The magnetic path round the outside of a twelve-tooth stator is closed by a stack of these rings, 76.3 mm high.

1. Teeth: 7.0 mm wide, every 30°, ending at 40.01 mm radius. The ring goes over them warm, along the axis, and must grip their ends and hold them sideways.
2. Bobbins: their flat outer cheeks stand 38.8 mm from the axis, 20 mm wide, one on each tooth.
3. Motor shell: grips the ring on 88.0 mm outside diameter.
4. A 4 mm pin from the shell reaches in to 42.5 mm radius, in line with a tooth, and takes 460 N at peak torque.
5. Potting resin must be able to run between ring and shell.
6. The field alternates at 333 Hz.

Quantity: about 1,272,000 a year.

Flat cheeks call for a flat-sided opening. Twelve flats at 39 mm radius clear the bobbins by 0.2 mm; a round opening would need 40.1 mm radius to clear their corners.

Between teeth the ring is 3.6 mm wide. Half a tooth is 3.5 mm, and each tooth's flux divides two ways, so the ring is no tighter than the teeth. Grooves 7.04 mm wide and 1 mm deep locate the tooth ends with 0.02 mm at each side. Their floors lie at 40.00 mm, 0.01 mm less than the teeth reach, so the cold ring presses on every tooth and leaves no gap in the flux's way. It won't slide on cold; 100 K warmer than the teeth, it opens by 0.05 mm in radius and does.

Outside, behind every tooth, is a flute 4.05 mm wide and 1.6 mm deep. One takes the pin, with 0.1 mm under its end, and all twelve carry resin. They lie behind the teeth because the flux parts there; behind a slot they would narrow the path.

At 333 Hz I use 0.35 mm M270-35A, stamped in a progressive die.

The part in CadQuery (millimetres):

```python
"""Yoke lamination."""

from math import cos, radians, sin
import cadquery as cq

STATOR_PIN_D = 4
STATOR_D = 88
TEETH = 12
SHEET = 0.35
TOOTH_W = 7
SLOT_TO = 39
PUNCH_R = 0.2
TONGUE = 1
TONGUE_PLAY = 0.04
FLUTE_DEPTH, FLUTE_PLAY = 1.6, 0.05  # the resin runs along twelve flutes and bonds the yoke to the housing; one takes the pin
PITCH = 360 / TEETH
TOOTH_ANGLES = [PITCH * k for k in range(TEETH)]


def polar(r, angle):
    return r * cos(radians(angle)), r * sin(radians(angle))


def turned(points, angle):
    c, s = polar(1, angle)
    return [(x * c - y * s, x * s + y * c) for x, y in points]


def round_the_stator(half, *in_the_slot):
    """The corners of all teeth, from those on one side of a tooth and on the middle of the next slot."""
    tooth = [(x, -y) for x, y in half[::-1]] + half + turned(in_the_slot, PITCH / 2)
    return [corner for angle in TOOTH_ANGLES for corner in turned(tooth, angle)]


def yoke_opening():
    v = (TOOTH_W + TONGUE_PLAY) / 2
    corners = round_the_stator([(SLOT_TO + TONGUE, v), (SLOT_TO, v)], (SLOT_TO / cos(radians(PITCH / 2)), 0))
    return cq.Workplane("XY").polyline(corners).close().extrude(SHEET).edges("|Z").fillet(PUNCH_R)


def flutes():
    floor, out = STATOR_D / 2 - FLUTE_DEPTH, STATOR_D / 2 + 0.5
    return (
        cq.Workplane("XY")
        .polarArray((floor + out) / 2, 0, 360, TEETH)
        .rect(out - floor, STATOR_PIN_D + FLUTE_PLAY)
        .extrude(SHEET)
        .edges("|Z")
        .fillet(PUNCH_R)
    )


lamination = (
    cq.Workplane("XY")
    .circle(STATOR_D / 2)
    .extrude(SHEET)
    .cut(yoke_opening())
    .cut(flutes())
)

result = lamination
```
